Hung on a robot's elbow pin, this plate passes the levelling force from a rear link to an upper link and never tilts while the arm moves. From the elbow axis, the upper link's pin lies 305 mm away at 32 degrees above forward, and the rear link's 230 mm away at 152 degrees. Depths from the arm's middle plane: the arm's cap ends at 97 mm; the plate turns on two 62 x 18 mm taper roller bearings between 112 and 156 mm. The upper link's face lies at 109 mm, and its pin brings two 47 x 15 mm bearings into the plate. The rear link needs a pin that rises from a face at 188 mm, its 44 mm foot sunk 12 mm deep and held by an M8 screw, and loads it at 218 mm. Each link pulls or pushes with about 3 kN. Flex here tilts the load. 200 a year.

Stiffness matters more than strength, so the plate is ductile iron, over twice as stiff as cast aluminium, and sand cast because three deep eyes on a thin web are costly to cut from solid.

The web is a boomerang 18 mm thick, with a hollow curve between the two pins so that it is deepest at the hub. The hub is 102 mm across and 56 mm deep, and starts 6 mm clear of the arm's cap. The front eye houses its bearings.

The rear arm is the weak one. Its boss stands up to the 188 mm face, but the link pulls at 218, 85 mm outside the web's middle: 3 × 85 = 255 N m sideways. Beside the boss the web is about 80 mm deep, which makes about 60 MPa, safe for the iron, yet it twists the plate a little. I accept that rather than thicken the whole web.

CAD program (build123d, mm):

```python
"""Elbow plate."""

import math
from collections import namedtuple
from functools import cache
from build123d import *

def polar(radius, angle, about=(0, 0)):
    return (about[0] + radius * math.cos(math.radians(angle)), about[1] + radius * math.sin(math.radians(angle)))


def circle_of(across, count, start=0, about=(0, 0)):
    return [polar(across / 2, start + 360 * k / count, about) for k in range(count)]


REAR_LEVER = polar(230, 152)  # the rear link's pin, from the elbow axis
FRONT_LEVER = polar(305, 32)  # the upper link's pin, from the elbow axis
DRAFT, BLEND = 1.2, 2.5
LEAD_IN = 0.8
SEAT_TIGHT = 0.04
PITCH = {3: 0.5, 4: 0.7, 5: 0.8, 6: 1, 8: 1.25, 10: 1.5, 12: 1.75, 16: 2}
TAP_DRILL = {3: 2.5, 4: 3.3, 5: 4.2, 6: 5, 8: 6.8, 10: 8.5, 12: 10.2, 16: 14}
DRILL_POINT = 140
Pivot = namedtuple("Pivot", "bearing bore od wide cup shoulder abut rib seal eye cap cap_t circle screw screw_l count bolt bolt_l washer washer_t spigot")
SLIM = Pivot("32005", 25, 47, 15, 11.5, shoulder=30, abut=40, rib=6, seal=(30, 52, 7), eye=37, cap=70, cap_t=7, circle=58, screw=4, screw_l=12, count=4, bolt=8, bolt_l=90, washer=32, washer_t=6, spigot=12)
MAIN = Pivot("32007", 35, 62, 18, 14, shoulder=41, abut=55, rib=8, seal=(45, 68, 8), eye=47, cap=90, cap_t=9, circle=76, screw=5, screw_l=16, count=6, bolt=12, bolt_l=110, washer=41, washer_t=8, spigot=22)
GAP = 3  # between the faces of two links
CAP_SPIGOT = 3
LIP = 9  # the room for the seal in a one-sided eye
STUD_THREAD = 27  # under a hollow pin's spigot
LINK_FOOT = 44


def eye_width(p):
    return CAP_SPIGOT + 2 * p.wide + p.rib + LIP


UPPER_FACE = 109
LUG_FACE = 188
PLATE_FACE = 159
SLIM_STEP = GAP + eye_width(SLIM)
PLATE_WEB, PLATE_Z, PLATE_HUB = [(0, 0, 48), (*FRONT_LEVER, 35), (-10, 408, -300), (*REAR_LEVER, 33)], (124, 133, 142), 51
WEB_EDGE = 5


def outline(*corners):
    """A face through corners (x, y) or (x, y, radius)."""
    face = Face(Wire.make_polygon([c[:2] for c in corners]))
    for x, y, radius in (c for c in corners if len(c) > 2):
        face = face.fillet_2d(radius, [face.vertices().sort_by_distance((x, y, 0))[0]])
    return face if face.normal_at().Z > 0 else -face


def belt(circles):
    """A face whose edge runs anticlockwise round circles (x, y, radius) and along their tangents."""
    pairs = list(zip(circles, circles[1:] + circles[:1]))
    ways = [math.degrees(math.atan2(b[1] - a[1], b[0] - a[0]) + math.asin((a[2] - b[2]) / math.dist(a[:2], b[:2]))) - 90 for a, b in pairs]
    edges = []
    for k, (a, b) in enumerate(pairs):
        sweep = (ways[k] - ways[k - 1]) % 360 - 360 * (a[2] < 0)
        edges.append(Edge.make_three_point_arc(*(polar(a[2], ways[k - 1] + sweep * f, a) for f in (0, 0.5, 1))))
        edges.append(Edge.make_line(polar(a[2], ways[k], a), polar(b[2], ways[k], b)))
    return Face(Wire(edges))


def turned(*corners):
    """The solid that corners (r, z) or (r, z, radius) sweep about z."""
    return Solid.revolve(Plane.XZ * outline(*corners), 360, Axis.Z)


def rod(d, low, high, at=(0, 0)):
    return Solid.make_cylinder(d / 2, high - low, Plane((*at, low)))


def drafted(face, high, edge=0):
    """A face drawn up from z = 0 with draft, its top edges rounded."""
    with BuildPart() as half:
        extrude(face, high, taper=DRAFT)
        if edge:
            fillet(half.edges().group_by(Axis.Z)[-1], edge)
    return half.part


def web(face, heights, edge=WEB_EDGE):
    """A cast plate (low, parting, high) with draft to both sides."""
    low, mid, high = heights
    return Pos(0, 0, mid) * (drafted(face, high - mid, edge) + drafted(face, mid - low, edge).mirror(Plane.XY))


def boss(at, radius, low, mid, high, edge=0):
    """A round cast boss with draft to both sides of its parting."""
    slope, rounded = math.tan(math.radians(DRAFT)), (edge,) if edge else ()
    return Pos(*at) * turned((0, low), (radius - slope * (mid - low), low, *rounded), (radius, mid), (radius - slope * (high - mid), high, *rounded), (0, high))


def spun(corners):
    return turned((0, corners[0][1]), *corners, (0, corners[-1][1]))


def blind(d, depth, floor):
    """Corners of a flat-floored bore that opens at the height depth + floor."""
    return [(d / 2, floor), (d / 2, floor + depth - LEAD_IN), (d / 2 + LEAD_IN, floor + depth)]


def drill_depth(m, depth):
    return depth + math.ceil(2 * PITCH[m])


def drilled(d, depth, tip=DRILL_POINT):
    return turned((0, 0), (d / 2, 0), (d / 2, -depth), (0, -depth - d / 2 / math.tan(math.radians(tip / 2))))


@cache
def tapped(m, depth):
    """A blind tapped hole down from z = 0."""
    return drilled(TAP_DRILL[m], drill_depth(m, depth)) + rod(m, -depth, 0)


def pattern(tool, points=((0, 0),), z=0, on=Location()):
    return [on * Pos(x, y, z) * tool for x, y in points]


def cut(tool, points=((0, 0),), z=0, on=Location()):
    """Takes a tool out of the part in hand at each point of a plane."""
    add(pattern(tool, points, z, on), mode=Mode.SUBTRACT)


def blend(casting, shapes, radius=BLEND, only=lambda edge: True):
    """Adds bosses, pads or walls to the casting in hand, with a fillet where they meet it."""
    add(shapes)
    fillet(casting.edges(Select.NEW).filter_by(only), radius)


FLIP = Rot(180, 0, 0)


def cap_holes(p):
    return circle_of(p.circle, p.count, 180 / p.count)


def cap_thread(p):
    return p.screw_l - 1


@cache
def eye_seat(p):
    """Down from the cap's face: a cup on each side of the rib, and the seal on a shoulder at the back."""
    (_, seal, seal_t), cup, back = p.seal, p.od - SEAT_TIGHT, Pos(0, 0, -eye_width(p)) * FLIP
    with BuildPart() as seat:
        add(rod(p.abut, -eye_width(p), 0))
        add(spun(blind(cup, CAP_SPIGOT + p.wide, -CAP_SPIGOT - p.wide)))
        add([back * spun(blind(seal, seal_t, -seal_t)), back * spun(blind(cup, LIP + p.wide - seal_t, -LIP - p.wide))])
        with Locations(*cap_holes(p)):
            add(tapped(p.screw, cap_thread(p)))
    return seat.part


def spigot_seat(p):
    """Diameter and floor. The rear link's pin stands on its foot; a pin of MAIN's size would stand on its collar."""
    return (LINK_FOOT, -p.spigot) if p is SLIM else (p.bore, -p.spigot - 1)


def pin_seat(p, through=0):
    """The bore for a hollow pin's spigot and the thread for its screw, down from the face."""
    d, floor = spigot_seat(p)
    return spun(blind(d, -floor, floor)) + (rod(p.bolt, -through, floor) if through else Pos(0, 0, floor) * tapped(p.bolt, STUD_THREAD))


def link_casting(circles, heights, eyes, stock):
    """A web with its eyes (centre, radius, low, high), which are faced on both sides."""
    with BuildPart() as link:
        add(web(belt(circles), heights))
        for at, radius, low, high in eyes:
            blend(link, boss(at, radius, low - stock, heights[1], high + stock))
    return link.part


PLATE_EYES = [((0, 0), PLATE_HUB, PLATE_FACE - eye_width(MAIN), PLATE_FACE), (FRONT_LEVER, SLIM.eye, UPPER_FACE + GAP, UPPER_FACE + SLIM_STEP), (REAR_LEVER, SLIM.eye, PLATE_Z[0] - 4, LUG_FACE)]

with BuildPart() as plate:
    add(link_casting(PLATE_WEB, PLATE_Z, PLATE_EYES, 0))
    cut(eye_seat(MAIN), z=PLATE_FACE)
    cut(eye_seat(SLIM), [FRONT_LEVER], UPPER_FACE + SLIM_STEP)
    cut(pin_seat(SLIM), [REAR_LEVER], LUG_FACE)

result = plate.part
```
